We need 3,000 of these a year to carry a fan motor across a thin sheet tray. The datum is the motor's axis on the tray's underside. The tray's floor is 1.5 mm thick and has stiff upstands 278 mm to either side; the beam lies under the floor and takes the load out to them. The motor stands on top of the floor, with four M5 threads on a 90 mm circle, at 45 degrees to the beam, and its screws are driven from below. Motor and wheel weigh 2.6 kg and turn at up to 30 Hz. A paper filter lies 37 mm below the tray and must keep at least 10 mm of open air above it.

A closed section resists both bending and the motor's twist, and in this size it can be bought. I saw 550 mm of 6063-T6 rectangular tube, 100 x 25 mm with a 2 mm wall, and drill it. It reaches almost to the upstands and leaves 12 mm of air over the filter.

Its second moment of area is 56,000 mm⁴, so 25.5 N in the middle bends it by 0.023 mm. By itself it would then ring at about 100 Hz, over three times the top speed.

The upper wall has four 5.5 mm holes for the motor screws. The lower wall has 12 mm holes in line with them, so that screw and driver go in from below and the heads clamp against the upper wall without crushing the tube. Twelve 3.3 mm rivet holes tie the upper wall to the tray, the last ones 10 mm from each end.

The part in FreeCAD (millimetres):

```python
"""Motor beam, with z up. The origin is the middle of the tube, 12.5 mm below the datum on the tray's underside."""

from math import cos, radians, sin

import FreeCAD as App
import Part
from FreeCAD import Vector

THICK = 3
RIVET_HOLE = 3.3
CLEAR = {3: 3.4, 4: 4.5, 5: 5.5, 6: 6.6}
BEAM_L, BEAM_W, BEAM_H, BEAM_T = 550, 100, 25, 2
BEAM_RIVET_X, BEAM_RIVET_Y, BEAM_ACCESS = 40, (110, 190, 265), 12
STATOR_PCD = 90


def corners(x, y):
    return [(x, y), (-x, y), (-x, -y), (x, -y)]


def bolt_circle(d):
    return corners(d / 2 * cos(radians(45)), d / 2 * sin(radians(45)))


BEAM_RIVETS = [at for y in BEAM_RIVET_Y for at in corners(BEAM_RIVET_X, y)]


def pierce_wall(shape, plane_z, places, d):
    """Holes through the one sheet that lies in the plane."""
    holes = [
        Part.makeCylinder(d / 2, 4 * THICK, Vector(x, y, plane_z - 2 * THICK))
        for x, y in places
    ]
    return shape.cut(holes)


outer = Part.makeBox(
    BEAM_W, BEAM_L, BEAM_H, Vector(-BEAM_W / 2, -BEAM_L / 2, -BEAM_H / 2)
)
inner = Part.makeBox(
    BEAM_W - 2 * BEAM_T,
    BEAM_L + 2,
    BEAM_H - 2 * BEAM_T,
    Vector(-BEAM_W / 2 + BEAM_T, -BEAM_L / 2 - 1, -BEAM_H / 2 + BEAM_T),
)
beam = outer.cut(inner)
beam = pierce_wall(beam, BEAM_H / 2, BEAM_RIVETS, RIVET_HOLE)
beam = pierce_wall(beam, BEAM_H / 2, bolt_circle(STATOR_PCD), CLEAR[5])
beam = pierce_wall(beam, -BEAM_H / 2, bolt_circle(STATOR_PCD), BEAM_ACCESS)

result = beam
Part.show(result)
```
